The platform locates the work plate and three sensors on a dispenser's deck. Datum: deck top, machine middle, y backward.

- Deck: opening x = ±142, y = −200 to 56; M4 clearance holes at (±154, −208) and (±154, 62).
- Work plate: 200 × 146 × 13, centred at (0, −133), with 6.1 mm holes at x = ±90 and an 8 × 8 ear each side at y = −114. Its top stands 19 above the deck. Clamps pull on M4 screws at (±125.5, −174).
- Nozzle sensors at (±90, 12), M3 screws 28 either side; height sensor at (0, 31), M3 screws 19 either side. They mount from below, with rims 9.7 above their flanges. Rubber sleeves, 36.5 × 40.5 and 22.5 square, need a light squeeze.
- A flush reference plate, 102 square × 3, from y = −30 to 72, held by M3 screws at (±40, 60) and (0, −18).

It carries 5 kg. Spills must not pass through. 100 a year.

The sensor rims decide the thickness: 10 mm leaves them 0.3 mm below the surface, safe from a wiping hand. I mill the part from 6061-T6 tooling plate, from below and then from above, and anodise it. At 334 × 298 mm it rests on the deck all round the opening.

The work plate sits in a recess 4 mm deep. The remaining 6 mm plus its own 13 puts its top at 19. Two pressed 6 mm pins locate it, and side notches clear its ears.

Below the plate is a well of 164 × 130 mm with a closed 2 mm floor. It catches spills and leaves room for a thermal module.

The sensor windows are 36 × 40 and 22 × 22 mm, so each sleeve is squeezed 0.25 mm a side. The reference plate has a 3 mm recess with 0.4 mm of play a side.

Fixing threads for the deck and nozzle sensors are blind, from below, so they open no leak. The other holes go through and are closed only by their pins and screws, so their tightness is to be tested.

CAD program (build123d, mm):

```python
"""Platform. z = 0 is the bench; the deck's top, on which the part lies, is at z = 114."""

import itertools
from build123d import *

RIGHT = (1, 0, 0)
BACK = (0, 1, 0)
UP = (0, 0, 1)
DOWN = (0, 0, -1)


def both(half, middle=0):
    return middle - half, middle + half


def grid(x, y, z):
    """Every point that these coordinates give; each is one value or several."""
    return list(itertools.product(*(c if isinstance(c, (tuple, list)) else (c,) for c in (x, y, z))))


def moved(place, points):
    return [tuple((place * Pos(p)).position) for p in points]


PITCH = {2: 0.4, 3: 0.5, 4: 0.7, 5: 0.8, 6: 1, 10: 1}
LEAD_IN = 0.5
DOWEL_TIGHT = -0.02
PLATE_T = 8
WALL_H = 80
FOOT_H = 18
FLOOR_Z = FOOT_H + PLATE_T
WALL_TOP = FLOOR_Z + WALL_H
DECK_Z = WALL_TOP + PLATE_T
PLATFORM_W, PLATFORM_Y, PLATFORM_T = 334, (-222, 76), 10
PLATFORM_Z = DECK_Z + PLATFORM_T
PLATFORM_SCREWS = grid(both(154), (-208, 62), DECK_Z)
INSERT_W = 200
INSERT_D = 146
INSERT_Y = -133
INSERT_SUNK = 4
INSERT_Z = PLATFORM_Z - INSERT_SUNK
INSERT_PINS = grid(both(90), 0, 0)
CLAMP_W = 50
CLAMP_SCREW_Y = -174
CLAMP_X = (INSERT_W + CLAMP_W) / 2 + 0.5
EAR_Y = -114
EAR_W = 8
EAR_L = 8
CALIBRATORS, CALIBRATOR_SCREWS = grid(both(90), 12, DECK_Z), grid(both(28), 0, 0)
PAD_Y, PAD_W, PAD_SCREWS = 31, 22, grid(both(19), 0, 0)
INLAY_W, INLAY_Y, INLAY_T = 102, (-30, 72), 3
INLAY_SCREWS = grid(both(40), 60, PLATFORM_Z) + grid(0, -18, PLATFORM_Z)
CALIBRATOR_WINDOW = (36, 40)
SKETCH_PLANES = {"x": lambda at: Plane.YZ.offset(at), "y": lambda at: Plane.XZ.offset(-at), "z": lambda at: Plane.XY.offset(at)}
FROM_FACE = (Align.CENTER, Align.CENTER, Align.MAX)


def block(x, y, z, r=0, axis="z", mode=Mode.ADD):
    """A box between limits, with its edges along one axis rounded."""
    span, u, v = dict(x=(x, y, z), y=(y, x, z), z=(z, x, y))[axis]
    pad(axis, span, [(sum(u) / 2, sum(v) / 2)], abs(u[1] - u[0]), abs(v[1] - v[0]), r, mode)


def cut(x, y, z, r=0, axis="z"):
    block(x, y, z, r, axis, Mode.SUBTRACT)


def pad(axis, span, centres, w, h, r=0, mode=Mode.ADD):
    """A pattern of rounded rectangles, or slots, extruded over span."""
    with BuildSketch(SKETCH_PLANES[axis](min(span))) as sketch:
        with Locations(*centres):
            if r >= min(w, h) / 2:
                SlotOverall(max(w, h), min(w, h), rotation=90 * (h > w))
            elif r:
                RectangleRounded(w, h, r)
            else:
                Rectangle(w, h)
    extrude(sketch.sketch, abs(span[1] - span[0]), dir=dict(x=RIGHT, y=BACK, z=UP)[axis], mode=mode)


def pockets(axis, span, us, vs, w, h, r):
    pad(axis, span, list(itertools.product(us, vs)), w, h, r, Mode.SUBTRACT)


def on_face(points, way):
    return Locations(*(Plane(p, z_dir=way) for p in points))


def hole(points, way, d, depth, mouth=0):
    with on_face(points, way):
        Cylinder(d / 2, depth, align=FROM_FACE, mode=Mode.SUBTRACT)
        if mouth:
            Cone(d / 2, mouth / 2, (mouth - d) / 2, align=FROM_FACE, mode=Mode.SUBTRACT)


def seat(points, way, d, depth):
    hole(points, way, d, depth, d + 2 * LEAD_IN)


def tapped(points, way, m, depth):
    """A blind thread, drilled two pitches deeper."""
    hole(points, way, m, depth)
    hole(points, way, m - PITCH[m], depth + 2 * PITCH[m])


def break_edges(face, size):
    chamfer(face.outer_wire().edges(), size)


def shifted(points, *centres):
    return [p for centre in centres for p in moved(Pos(centre), points)]


with BuildPart() as part:
    block(both(PLATFORM_W / 2), PLATFORM_Y, (DECK_Z, PLATFORM_Z), 6)
    break_edges(part.faces().sort_by(Axis.Z)[-1], 1.5)
    cut(both(INSERT_W / 2 + 0.2), both(INSERT_D / 2 + 0.2, INSERT_Y), (INSERT_Z, PLATFORM_Z), 5.5)
    cut(both(INSERT_W / 2 + EAR_L + 1), both(EAR_W / 2 + 5, EAR_Y), (INSERT_Z, PLATFORM_Z), 3.5)
    cut(both(INSERT_W / 2 - 18), both(INSERT_D / 2 - 8, INSERT_Y), (DECK_Z + 2, INSERT_Z), 10)  # a well for a thermal module, which also catches spills
    cut(both(INLAY_W / 2 + 0.4), (INLAY_Y[0] - 0.4, INLAY_Y[1] + 0.4), (PLATFORM_Z - INLAY_T, PLATFORM_Z), 3.5)
    through = (DECK_Z, PLATFORM_Z)
    pad("z", through, [p[:2] for p in CALIBRATORS], *CALIBRATOR_WINDOW, 3.5, Mode.SUBTRACT)
    pockets("z", through, [0], [PAD_Y], PAD_W, PAD_W, 3.5)
    pockets("z", (PLATFORM_Z - 5, PLATFORM_Z), both(132), [18], 4, 24, 2)
    pockets("z", (DECK_Z, PLATFORM_Z - 3), both(136), (-108, -48), 48, 54, 8)
    seat(shifted(INSERT_PINS, (0, INSERT_Y, INSERT_Z)), UP, 6 + DOWEL_TIGHT, PLATFORM_T)
    hole(grid(both(CLAMP_X), CLAMP_SCREW_Y, PLATFORM_Z), UP, 4, PLATFORM_T)
    hole(INLAY_SCREWS + shifted(PAD_SCREWS, (0, PAD_Y, PLATFORM_Z)), UP, 3, PLATFORM_T)
    tapped(PLATFORM_SCREWS, DOWN, 4, 5.5)
    tapped(shifted(CALIBRATOR_SCREWS, *CALIBRATORS), DOWN, 3, 6)

result = part.part
```
